This is the terminal at one end of a row of AA cells in a safe's battery bay. Datum is the bay's floor at its end wall, in mm.

Ribs on the wall leave a slot 14 wide and 1 deep, open at the top, with lips that cover 1.75 at each side. The floor is 2 thick and has an opening, 4.2 x 1.2, at the foot of the wall in the slot's middle. The cell is dropped in from above. The end of a cell 50.3 long stands 4 from the wall and its axis 14.4 above the floor; cells vary in length from 49.2 to 50.5, and a like leaf at the other end keeps them midway. A lid closes the bay at 22.

It carries about 1 A in short pulses and must press with at least 1 N on the shortest cell. A lead, 1.4 over its insulation, is soldered on below the floor, where the iron must not touch the plastic. Quantity: 100,000 a year.

The part is one stamping of 0.3 mm spring steel, nickel-plated, that serves as spring, terminal and its own fixing.

A frame 13.8 mm wide and 16 mm high slides into the slot, with 2.4 mm flanks behind the lips. Between them a 7 mm leaf leans out from 3.5 mm above the floor and meets the cell at its axis. With a fixed root its stiffness would be about 6 N/mm; strip of 0.2 mm would have 30 % of that. The frame is loose in its slot and its flanks bend too, which leaves roughly 2.5 N/mm, so the force on the shortest cell is to be measured.

The leaf is bent 27 degrees at its root. Against a 50.3 mm cell it sits at about 20 degrees, 4.05 mm from the wall. Made like that, it would hardly press on that cell and would miss the shortest, whose end is 4.55 mm from the wall, by 0.5 mm. At 27 degrees the free leaf reaches 5.3 mm, and the shortest cell pushes it back by some 0.8 mm, for nearly 2 N.

Above the contact point the leaf slopes back, almost to the wall with a cell in place and to 2.6 mm from it without, ending at 20.4 mm, under the lid. A cell coming from above pushes it aside and doesn't catch it. Bends have a 1.8 mm radius, six thicknesses.

A 4 mm tag passes through the floor and turns aside at 45 degrees. That keeps the contact from lifting out and holds the 1.6 mm solder eye clear of the plastic. The tag is supplied straight, 11.1 mm long, and bent once the contact is in its slot. Bent beforehand, it would reach 7 mm from the wall and couldn't pass the 1.2 mm opening.

CAD program (OpenSCAD, mm):

```openscad
// End contact, drawn as supplied, with its leaf free and its tag straight. Y is up from the bay's floor and Z points away from the end wall.

$fn = 96;

CELL_PITCH = 15.5;
CELL_SPACE = 4;
CELL_RISE = 14.4;
RIB_T = 1.5;
CONTACT_T = 0.3;
CONTACT_R = 1.8;
CONTACT_H = 16;
LEAF_W = 7;
LEAF_ROOT = 3.5;
LEAF_LEAD = 6;
TAG_W = 4;  // once fitted, the tag is bent to stand off the floor at 45 degrees, so that it can be soldered
TAG_L = 11.1;
TAG_HOLE_D = 1.6;
END_LEAVES = [0];  // from right to left
LEAF = [[0, CONTACT_T / 2], [LEAF_ROOT, CONTACT_T / 2], [CELL_RISE, CELL_SPACE + 0.1], [CELL_RISE + LEAF_LEAD, 0.5]];  // as it sits against a cell
LEAF_FREE = 7;  // degrees that the leaf is bent further than it sits against the cell

function unit(v) = v / norm(v);
function xy(corner) = [corner.x, corner.y];
function normal(a, b) = unit([a.y - b.y, b.x - a.x]);
function mirrored(corners) = [for (i = [len(corners) - 1:-1:0]) [-corners[i].x, corners[i].y, corners[i].z]];

// Outline of a folded strip's section; the corners lie on its middle plane.
function folded(corners, thickness, radius) =
    let (
        last = len(corners) - 1,
        normals = [for (i = [0:last - 1]) normal(corners[i], corners[i + 1])],
        sides = [for (i = [0:last])
            let (
                before = normals[max(i - 1, 0)],
                after = normals[min(i, last - 1)],
                mitre = (before + after) * (thickness / 2 / (1 + before * after)),
                a = corners[i] + mitre,
                b = corners[i] - mitre,
                radii = i == 0 || i == last ? [0, 0]
                    : cross(before, after) > 0 ? [radius, radius + thickness]
                    : [radius + thickness, radius]
            )
            [[a.x, a.y, radii[0]], [b.x, b.y, radii[1]]]]
    )
    concat([for (side = sides) side[0]], [for (i = [last:-1:0]) sides[i][1]]);

// Points of the arc that rounds a corner between its two neighbours.
function arc(previous, point, next, radius) =
    let (
        back = unit(previous - point),
        ahead = unit(next - point),
        inward = unit(back + ahead),
        along = unit(ahead - back),
        half = acos(back * ahead) / 2,
        centre = point + inward * (radius / sin(half)),
        steps = ceil($fn * (180 - 2 * half) / 360)
    )
    [for (i = [0:steps])
        let (t = (90 - half) * (2 * i / steps - 1))
        centre + radius * (along * sin(t) - inward * cos(t))];

// An outline through [x, y, radius] corners; those with no radius are sharp.
module rounded(corners) {
    n = len(corners);
    polygon([for (i = [0:n - 1])
        each corners[i].z == 0
            ? [xy(corners[i])]
            : arc(xy(corners[(i + n - 1) % n]), xy(corners[i]), xy(corners[(i + 1) % n]), corners[i].z)]);
}

// A contact's outline, with its leaves reaching to y = leaf_end and its solder tag to y = tag_end.
function contact_corners(leaves, leaf_end, tag_end) =
    let (
        x = (len(leaves) * CELL_PITCH - RIB_T) / 2 - 0.1,
        w = LEAF_W / 2,
        edge = [[TAG_W / 2, tag_end, 0], [TAG_W / 2, 0, 0], [x, 0, 0.5], [x, CONTACT_H, 0.5]],
        half = [[w + 1, CONTACT_H, 0.5], [w + 1, LEAF_ROOT - 1, 0.4], [w, LEAF_ROOT - 1, 0.4], [w, leaf_end, 0]],
        top = [for (middle = leaves) for (corner = concat(half, mirrored(half))) corner + [middle, 0, 0]]
    )
    concat(edge, top, mirrored(edge));

// A section's corners, with those beyond its first bend turned about it by an angle in degrees.
function bent_further(corners, angle) =
    [for (i = [0:len(corners) - 1])
        let (d = corners[i] - corners[1])
        i < 2 ? corners[i]
            : corners[1] + [d.x * cos(angle) - d.y * sin(angle), d.x * sin(angle) + d.y * cos(angle)]];

module contact_strip(leaves, tag_end) {
    linear_extrude(CONTACT_T)
        rounded(contact_corners(leaves, LEAF_ROOT - 0.5, tag_end));  // ends just below the leaf's bend
    for (x = leaves)
        translate([x, 0, 0])
            rotate([90, 0, 90])
                linear_extrude(LEAF_W, center = true)
                    rounded(folded(bent_further(LEAF, LEAF_FREE), CONTACT_T, CONTACT_R));
}

// The solder eye
module eye() {
    translate([0, TAG_W / 2 - TAG_L, 0])
        cylinder(d = TAG_HOLE_D, h = 4 * CONTACT_T, center = true);
}

difference() {
    contact_strip(END_LEAVES, -TAG_L);
    eye();
}
```
